This is the body of a small servo motor: it holds the stator, joins both end shields and carries heat to the front. Positions are from its front face; the rear shield starts at 106 mm.

- Stator: 90.15 ±0.05 across, from 17 to 67 mm, held against 21 N m, hot or cold. End windings, 85.4 across, reach 10 mm beyond each end.
- Front flange: spigot 90.49 js6, 6 long; eight M3 screws on 96.5, from 22.5°.
- Rear shield: spigot 77.99 js6, 12 long, cut back to 7 on top to clear the wire sleeves; M3 screws, eight on 101 (30, 56, 124, 150, 210, 240, 300, 330°) and four on 84 at the diagonals.
- O-rings on both spigots.
- On top, two receptacles 25.4 square, centred at 90 mm and 13.7 either side; M2.5 screws on a 19.8 square; wire sleeves 16 across, collars 18 x 1.
- Four M8 cap heads, 13 across, on 115 at the diagonals, driven from behind.
- Room: 105 square. IP65. 500 a year.

The section hardly changes along the length, so I saw it from a 6063-T6 extrusion and machine only what fits. It is 97 square, rounded to 110 over the corners. Four troughs, 5 deep at the corners, let M8 screws 30 long in from behind.

The stator seat is 90 JS6, which gives 0.09 to 0.21 of interference. At 170 °C the bore opens by about 0.3, so the stack drops in from the front, led by a cone, onto a shoulder where the bore steps to 88. In service the aluminium outgrows the steel, and the loosest pair loses its grip at about 107 °C. So the stack is shrunk in over a film of class H epoxy, which 21 N m shears by only 0.03 MPa. The flats keep 3.5 mm of wall round the seat.

At 78 mm the bore narrows to 78 across. The thicker wall keeps the receptacles' 7.4 mm deep screw holes blind and takes the rear threads. Skimming the top by 0.3 widens its flat to 53, enough for both bases, which span 52.8. Long cones at both ends lead the O-rings in.

The part in build123d (millimetres):

```python
"""Housing. Extruded housing; z = 0 is its front face, and y points up.

LENGTH and sizes that end in _AT are measured from the motor's mounting face, FLANGE_T ahead of z = 0.
"""

import math
from build123d import *

LEAD_IN = 0.5  # chamfer in the bore, and radial depth of the cones at its ends
M2_5 = (2.5, 2.05)
M3 = (3, 2.5)
SEAL_LEAD_L = 1.5  # a long cone leads an O-ring into its bore
FLANGE_CORNER_D = 136
FLANGE_T = 8
FLANGE_SCREW_PCD, FLANGE_SCREWS = 96.5, 8
FLANGE_SCREW_ANGLES = [(k + 0.5) * 360 / FLANGE_SCREWS for k in range(FLANGE_SCREWS)]
DIAGONALS = [45, 135, 225, 315]
BODY_SQUARE, BODY_CORNER_D = 97, 110
LENGTH, RIM_T = 118, 4
HOUSING_END_AT = LENGTH - RIM_T
HOUSING_L = HOUSING_END_AT - FLANGE_T
RELIEF_R, RELIEF_DEEP = 16, 5  # troughs that give room for the mounting screws
RELIEF_TAIL_AT, RELIEF_TAIL_R, RELIEF_TAIL_ARC = 42, 38, 32  # they run out in an arc
FRONT_BORE, STATOR_SEAT_D, WINDING_BORE = 90.5, 90, 88
SEAT_AT, SEAT_LEAD_IN = 24, 2  # a cone leads the stator into its seat
REAR_BORE, REAR_BORE_AT = 78, 86  # the thick wall keeps the receptacles' threads blind
M3_THREAD_L, M3_DRILL_L = 8.5, 10.5
PAD_AT, PAD_DEEP = 84.5, 0.3  # skimmed seat of the receptacles
PAD_HEIGHT = BODY_SQUARE / 2 - PAD_DEEP
WIRE_HOLE_D = 16
GROMMET_COLLAR_D = 18
GROMMET_COLLAR_T = 1
SOCKET_THREAD_L, SOCKET_DRILL_L = 5.5, 7
STACK_END_AT = 75
REAR_SCREW_PCD = 101
REAR_SCREW_ANGLES = [30, 56, 124, 150, 210, 240, 300, 330]  # the upper two clear the receptacles' screws and clock the shield
COVER_SCREW_PCD = 84
SOCKET_AT, SOCKET_OFFSET = 98, 13.7
BASE_HOLE_PITCH = 19.8


def polar(r, angle):
    return r * math.cos(math.radians(angle)), r * math.sin(math.radians(angle))


def on_circle(pcd, angles):
    return [polar(pcd / 2, angle) for angle in angles]


BASE_HOLES = [(i * BASE_HOLE_PITCH / 2, j * BASE_HOLE_PITCH / 2) for i in (-1, 1) for j in (-1, 1)]


def chamfered(corners):
    """Points (radius, z) of a turned outline from corners (diameter, z) or (diameter, z, chamfer)."""
    spots = [Vector(corner[0] / 2, corner[1]) for corner in corners]
    points = []
    for k, (spot, corner) in enumerate(zip(spots, corners)):
        if len(corner) == 3:
            points += [spot + (other - spot).normalized() * corner[2] for other in (spots[k - 1], spots[(k + 1) % len(spots)])]
        else:
            points.append(spot)
    return [(point.X, point.Y) for point in points]


def half_section(corners):
    """The face that a turned piece is revolved from."""
    return Face(Wire.make_polygon([(r, 0, z) for r, z in chamfered(corners)]))


def measured_from(face_at, corners):
    """Corners given behind the mounting face, measured from another face instead."""
    return [(d, z - face_at, *chamfer_size) for d, z, *chamfer_size in corners]


HOUSING_BORE = measured_from(FLANGE_T, [
    (FRONT_BORE + 2 * LEAD_IN, FLANGE_T), (FRONT_BORE, FLANGE_T + SEAL_LEAD_L), (FRONT_BORE, SEAT_AT - SEAT_LEAD_IN),
    (STATOR_SEAT_D, SEAT_AT), (STATOR_SEAT_D, STACK_END_AT), (WINDING_BORE, STACK_END_AT), (WINDING_BORE, REAR_BORE_AT),
    (REAR_BORE, REAR_BORE_AT, LEAD_IN), (REAR_BORE, HOUSING_END_AT - SEAL_LEAD_L), (REAR_BORE + 2 * LEAD_IN, HOUSING_END_AT),
])
REAR_THREADS = on_circle(REAR_SCREW_PCD, REAR_SCREW_ANGLES) + on_circle(COVER_SCREW_PCD, DIAGONALS)
RELIEF_PCD = BODY_CORNER_D + 2 * (RELIEF_R - RELIEF_DEEP)
SOCKET_CENTRES = [(side * SOCKET_OFFSET, SOCKET_AT - FLANGE_T) for side in (-1, 1)]  # x, z on the housing
SOCKET_SCREWS = [(x + dx, z + dz) for x, z in SOCKET_CENTRES for dx, dz in BASE_HOLES]


def drill_point(d):
    """Length of a carbide drill's 140 degree point."""
    return d / 2 / math.tan(math.radians(70))


def stepped_hole(d, core, length, drill_l):
    """A blind thread or reamed hole with its core hole, from z = 0 downward."""
    section = half_section([(0, 0), (d, 0), (d, -length), (core, -length), (core, -drill_l), (0, -drill_l - drill_point(core))])
    return Solid.revolve(section, 360, Axis.Z)


with BuildPart() as housing:
    with BuildSketch():
        Rectangle(BODY_SQUARE, BODY_SQUARE)
        Circle(BODY_CORNER_D / 2, mode=Mode.INTERSECT)
    extrude(amount=HOUSING_L)
    revolve(half_section([(FLANGE_CORNER_D, 0), *HOUSING_BORE, (FLANGE_CORNER_D, HOUSING_L)]), Axis.Z, mode=Mode.INTERSECT)
    # Reliefs behind the mounting holes
    with BuildPart(mode=Mode.PRIVATE) as relief:
        with BuildSketch(Plane.XZ):
            with BuildLine():
                tail = CenterArc((RELIEF_R - RELIEF_TAIL_R, RELIEF_TAIL_AT - FLANGE_T), RELIEF_TAIL_R, 0, RELIEF_TAIL_ARC)
                Polyline(tail @ 1, (0, (tail @ 1).Y), (0, 0), (RELIEF_R, 0), tail @ 0)
            make_face()
        revolve(axis=Axis.Z)
    with PolarLocations(RELIEF_PCD / 2, len(DIAGONALS), DIAGONALS[0]):
        add(relief.part, mode=Mode.SUBTRACT)
    # Threads for both end shields and the cover
    with Locations(*on_circle(FLANGE_SCREW_PCD, FLANGE_SCREW_ANGLES)):
        add(stepped_hole(*M3, M3_THREAD_L, M3_DRILL_L), rotation=(180, 0, 0), mode=Mode.SUBTRACT)
    with Locations(*[(x, y, HOUSING_L) for x, y in REAR_THREADS]):
        add(stepped_hole(*M3, M3_THREAD_L, M3_DRILL_L), mode=Mode.SUBTRACT)
    # Seat of the receptacles
    with Locations((0, PAD_HEIGHT, PAD_AT - FLANGE_T)):
        Box(BODY_SQUARE, 2 * PAD_DEEP, HOUSING_L, align=(Align.CENTER, Align.MIN, Align.MIN), mode=Mode.SUBTRACT)
    with Locations(*[Location((x, PAD_HEIGHT, z), (-90, 0, 0)) for x, z in SOCKET_CENTRES]):
        CounterBoreHole(WIRE_HOLE_D / 2, GROMMET_COLLAR_D / 2, GROMMET_COLLAR_T, PAD_HEIGHT)
    with Locations(*[Location((x, PAD_HEIGHT, z), (-90, 0, 0)) for x, z in SOCKET_SCREWS]):
        add(stepped_hole(*M2_5, SOCKET_THREAD_L, SOCKET_DRILL_L), mode=Mode.SUBTRACT)

result = housing.part
```
